Under a driverless cart, a two-wheeled carrier rocks about a lengthwise axis and swivels about an upright kingpin, and this part joins the two. Take z from the floor and x and y from the swivel's axis, y being lengthwise. The kingpin has a 40 mm spigot, an 80 mm flange and four M8 threads on a 62 mm circle; its flange rests at z = 148. Two flanged 16 mm pins, each held by two M5 screws 30 mm apart, reach into the carrier's bushes at z = 100, whose outer faces stand at y = ±149.5. The carrier's sides, 8 mm thick with outer faces at x = ±87, end at z = 135, and rocking must stop between 3 and 4°. A 12 mm stop pin stands upright at x = 72. Each bush brings up to 700 N vertically and 640 N lengthwise. Yearly need: 120.

I fold the yoke from one 8 mm plate of S235, as a bridge 80 mm wide with an ear hanging down at each end. It needs no weld that could pull the two pin holes out of line, and these are reamed in a jig after bending.

The worst place is the arm where the kingpin's flange ends, 100 mm from the bush. There 700 N × 100 mm and 640 N × 44 mm add up to 98 N m, which gives about 115 MPa in an 80 × 8 section, half of the yield strength.

The ears' inner faces are at y = ±150 and leave the bushes 0.5 mm. In the middle the plate widens to x = ±91, so that it reaches over the carrier's sides with a gap of 5 mm. They meet it after a little over 3°, and the rocking stop costs no extra piece. The same wide part has the press hole for the stop pin.

CAD program (CadQuery, mm):

```python
"""Yoke. Its wide middle stops the rocking carrier and carries the swivel's stop pin."""

import cadquery as cq

CLEAR = {3: 3.4, 4: 4.5, 5: 5.5, 6: 6.6, 8: 9, 12: 12.5, 16: 16.5}  # clearance holes
LEAD_IN = 0.5
CARRIER_X = 79
CARRIER_SIDE = 8
CARRIER_OUT = CARRIER_X + CARRIER_SIDE
KINGPIN_BEARING = (40, 68, 19)
ROCKER_Z = 100
ROCKER_D = 16
ROCKER_SCREW = 15
YOKE, YOKE_Y, YOKE_Z, YOKE_W = 8, 150, 140, 80
YOKE_TOP = YOKE_Z + YOKE
KINGPIN_PCD = 62
STOP_R = 72
STOP_D = 12


def bent(y, top, r):
    """A block from the yoke's feet up to top, with its two upper long edges rounded."""
    foot = ROCKER_Z - 26
    return (
        cq.Workplane("XY", origin=(0, 0, foot))
        .box(YOKE_W, 2 * y, top - foot, centered=(True, True, False))
        .edges("|X and >Z")
        .fillet(r)
    )


middle = (
    cq.Workplane("XY", origin=(0, 0, YOKE_Z))
    .rect(2 * (CARRIER_OUT + 4), 70)
    .extrude(YOKE)
    .edges("|Z")
    .fillet(8)
)
yoke = bent(YOKE_Y + YOKE, YOKE_TOP, 10 + YOKE).cut(bent(YOKE_Y, YOKE_Z, 10)).union(middle)

top = cq.Workplane("XY", origin=(0, 0, YOKE_TOP))
front = cq.Workplane("XZ", origin=(0, -YOKE_Y - YOKE, ROCKER_Z))
back = cq.Workplane("ZX", origin=(0, YOKE_Y + YOKE, ROCKER_Z))

yoke = yoke.copyWorkplane(top).pushPoints([(0, 0)]).hole(KINGPIN_BEARING[0] + 0.3)
yoke = yoke.copyWorkplane(top).polarArray(KINGPIN_PCD / 2, 45, 360, 4).hole(CLEAR[8])
yoke = yoke.copyWorkplane(front).pushPoints([(-ROCKER_SCREW, 0), (ROCKER_SCREW, 0)]).hole(5)
for plane, d, x in ((top, STOP_D, STOP_R), (front, ROCKER_D, 0), (back, ROCKER_D, 0)):
    yoke = yoke.copyWorkplane(plane).pushPoints([(x, 0)]).cskHole(d, d + 2 * LEAD_IN, 90, YOKE + 1)

result = yoke
```
